- Drives a quadcopter's rotor shaft from a small motor, and passes the rotor's lift into a bearing.
- Datum: rotor axis, z = 0 at the gear's lower face.
- Pinion: 10 teeth, module 0.3, 20°, profile shift +0.4, from z = -0.4 to 2.9, at 10.8 mm centres that may be 0.1 mm short. It comes down into mesh from above.
- Shaft: enters from below; shank 2.99 mm, knurl 3.1 mm from z = 0 to 3.5, head 4.2 mm across under z = 0.
- Bearing above: inner ring 3.9 mm outside diameter, face at z = 5.7. Its cage lies 0.15 mm back; the outer ring stands still and must not be touched.
- Room: 10 mm radius; the motor's seat begins at z = 3.2 over the pinion's side.
- Up to 7.5 mN·m and 0.52 N of lift, at 5,600 rpm.
- 400,000 pieces yearly.

At 10.8 mm centres and module 0.3 the gear has 2 × 10.8 / 0.3 - 10 = 62 teeth. A shift of -0.4 matches the pinion. The tooth force is 7.5 / 9.3 = 0.8 N, which 2.5 mm wide teeth in acetal carry easily. Acetal also runs dry and takes up little water, so the wheel keeps its size.

Most of the disc can go. A 1 mm web in the middle of the width joins hub and rim, with six 3.5 mm holes, and the rim keeps about 1 mm under the teeth.

The hub rises to z = 5.7 and narrows to 4.1 mm there, so it pushes on the inner ring and clears the outer one. The bore is 3.01 mm: the shank slips through, then the knurl presses in with 0.09 mm of bite until the head seats. The lift then pulls the head against the gear, not the press fit apart.

The teeth are bevelled at their upper ends to lead the pinion in.

The model, in build123d:

```python
"""Main gear."""

import functools
import math
from build123d import *

MODULE = 0.3
GEAR_TEETH = 62
SHIFT = 0.4
BACKLASH = 0.1
GEAR_Z, GEAR_W = 80.3, 2.5
INNER_RING_D = 3.9
TUBE_LOW = 86
KNURL_D = 3.1
DOWN = (Align.CENTER, Align.CENTER, Align.MAX)


def polar(r, angle):
    return r * math.cos(math.radians(angle)), r * math.sin(math.radians(angle))


def peg(tip, root, d, draft=0.6):
    """A round boss or core pin, d across at its tip, that widens toward its root."""
    way = Vector(root) - Vector(tip)
    if not draft:
        return Solid.make_cylinder(d / 2, way.length, Plane(tip, z_dir=way))
    return Solid.make_cone(d / 2, d / 2 + way.length * math.tan(math.radians(draft)), way.length, Plane(tip, z_dir=way))


def teeth(count, shift):
    """The outline of an involute wheel, with a tooth on +x. The roots are deep enough for centres that are moulded 0.1 short."""
    pitch, pressure = MODULE * count / 2, math.radians(20)
    base, root, tip = pitch * math.cos(pressure), pitch + MODULE * (shift - 1.45), pitch + MODULE * (shift + (0.85 if shift > 0 else 1))
    involute = lambda a: math.tan(a) - a
    half = lambda r: math.degrees((MODULE * (math.pi / 2 + 2 * shift * math.tan(pressure)) - BACKLASH / 2) / (2 * pitch) + involute(pressure) - involute(math.acos(min(base / r, 1))))
    start, edges = max(base, root), []
    for k in range(count):
        a, radii = 360 * k / count, (start, (start + tip) / 2, tip)
        rise, fall = ([polar(r, a + s * half(r)) for r in radii] for s in (-1, 1))
        foot, heel = polar(root, a + half(start)), polar(root, a + 360 / count - half(start))
        edges += [Edge.make_three_point_arc(*rise), Edge.make_line(rise[2], fall[2]), Edge.make_three_point_arc(*fall[::-1]), Edge.make_line(foot, heel)]
        if start > root:
            edges += [Edge.make_line(fall[0], foot), Edge.make_line(heel, polar(start, a + 360 / count - half(start)))]
    return Face(Wire.combine(edges)[0])


@functools.cache
def make_main_gear():
    hub_h = TUBE_LOW - GEAR_Z
    with BuildPart() as gear:
        extrude(teeth(GEAR_TEETH, -SHIFT), GEAR_W, dir=(0, 0, 1))
        add(peg((0, 0, GEAR_W), (0, 0, 0), MODULE * (GEAR_TEETH - 2), draft=55), mode=Mode.INTERSECT)  # the teeth's upper ends lead the pinion in
        with Locations((0, 0, 0.75), (0, 0, 2 * GEAR_W - 0.75)):
            Cylinder(7.7, GEAR_W, align=DOWN, mode=Mode.SUBTRACT)  # a web is left in the middle
        with PolarLocations(5.2, 6):
            Cylinder(1.75, 2 * GEAR_W, mode=Mode.SUBTRACT)
        with BuildSketch(Plane.XZ):
            Polygon((0, 0), (2.6, 0), (2.65, GEAR_W / 2), (2.55, hub_h - 0.6), (INNER_RING_D / 2 + 0.1, hub_h), (0, hub_h), align=None)
        revolve(axis=Axis.Z)
        with Locations(Location((0, 0, 0), (180, 0, 0))):  # it slips over the shank, and is pressed down the knurl onto the head
            CounterSinkHole((KNURL_D - 0.09) / 2, KNURL_D / 2 + 0.15, counter_sink_angle=60)
    return gear.part


result = make_main_gear()
```
